Two identical pivots in a swing arm each need a pin through a pair of 10 mm steel plates, 96 mm over their outer faces, with 25 mm H7 bores. In one pivot the pin holds an actuator's 32 mm wide eye, backed by spacers on both sides. In the other it runs in bronze bushes that reach almost to the plates. The worst radial load is about 30 kN, in the bushed pivot, when the actuator pushes at its limit while an 800 kg pane stands upright. Movement is slow, through 90° at most, outdoors. The pin goes in from one side, must not work out, and must come out again for service. The yearly number is 120.

In double shear, 30 kN / (2 × 489 mm²) is only 31 MPa, so the bore sets the diameter and not strength. Quenched and tempered 42CrMo4 is chosen for a surface that resists scoring in the bushes. The pin is turned from bar and zinc-coated.

The shank is 24.95 mm, a running fit in the 25 mm bores. A head of 32 × 4 mm stops it on one side. On the other, a groove of 23.9 mm diameter and 1.3 mm width takes a standard 25 mm circlip, so one pair of pliers frees the pin.

The groove starts 96.5 mm under the head, which leaves 0.5 mm of end play over the plates. Another 4 mm of shank beyond it backs the circlip. A 1 mm chamfer at the tip leads the pin through the bores.

The part in CadQuery (millimetres):

```python
"""Arm pin."""

import cadquery as cq

ARM_T = 10
PIN_D = 25
PIN_PLAY = 0.05
PIN_HEAD = (32, 4)
CLIP_GROOVE = (23.9, 1.3)
PIN_TIP = 4
SIDE_PLAY = 0.5  # SIDE_PLAY is the arm pin's end play
ARM_X = (40, 126)
ARM_FRONT = ARM_X[1] + ARM_T


def headed_pin_profile(grip):
    """The head stands on z = 0 and the shank points down."""
    r, (head_d, head_t), (groove_d, groove_w) = (PIN_D - PIN_PLAY) / 2, PIN_HEAD, CLIP_GROOVE
    seat = -grip - SIDE_PLAY
    tip = seat - (groove_w + PIN_TIP)
    slot = [(r, seat - groove_w), (groove_d / 2, seat - groove_w), (groove_d / 2, seat), (r, seat)]
    return [(0, tip), (r - 1, tip), (r, tip + 1), *slot, (r, 0), (head_d / 2, 0), (head_d / 2, head_t - 0.5), (head_d / 2 - 0.5, head_t), (0, head_t)]


grip = ARM_FRONT - ARM_X[0]

pin = (
    cq.Workplane("XZ")
    .polyline(headed_pin_profile(grip))
    .close()
    .revolve(360, (0, 0, 0), (0, 1, 0))
)

result = pin
```
